The relief valve of a hand pump is set by an adjuster in an M10 x 1 hole, and this piece keeps that setting when the tool is knocked about. The adjuster's outer end lies 7 mm below the mouth of the hole, give or take a millimetre with the setting. It has a 5 mm hexagon socket, which a key must still reach with this piece in place. Oil that leaves the valve flows out the same way, into a rubber reservoir that covers the mouth, so nothing may stand proud of it. One is needed in each of 3,000 tools a year.

A second screw tightened against the adjuster takes up the play in both threads and locks them. It is 5.5 mm long, which leaves 1.5 mm to the mouth at the nominal setting and keeps it below the mouth if the adjuster stands a millimetre further out.

The hexagon, 5 mm across flats, goes right through. It lets the oil out and lets the same key pass on to the adjuster, so the fitter needs one tool. To lock, the key goes in no deeper than this screw; to correct a setting, it first backs this screw off, by up to a sixth of a turn, until the two hexagons line up, then goes through both and turns them together. After that this screw is locked again.

I turn it from 42CrMo4 bar, drill it 5.1 mm and broach it in one pass. Both ends are chamfered from 8.8 mm, so it starts easily and either end can bear on the adjuster.

The part in FreeCAD (millimetres):

```python
"""Jam screw. Locks the relief valve's adjuster; the key reaches that through it."""

import math
import FreeCAD as App
import Part
from FreeCAD import Vector

VALVE_THREAD = 10
VALVE_NOSE_D = 8.8
KEY = 5
JAM_L = 5.5

screw = Part.makeCylinder(VALVE_THREAD / 2, JAM_L)
rims = [e for e in screw.Edges if isinstance(e.Curve, Part.Circle)]
screw = screw.makeChamfer((VALVE_THREAD - VALVE_NOSE_D) / 2, rims)
screw = screw.cut(Part.makeCylinder((KEY + 0.1) / 2, JAM_L))

# A socket, right through.
corner_r = KEY / math.sqrt(3)
corners = [
    Vector(corner_r * math.cos(math.radians(a)), corner_r * math.sin(math.radians(a)), 0)
    for a in range(0, 360, 60)
]
socket = Part.Face(Part.makePolygon(corners + corners[:1])).extrude(Vector(0, 0, JAM_L))

result = screw.cut(socket)
Part.show(result)
```
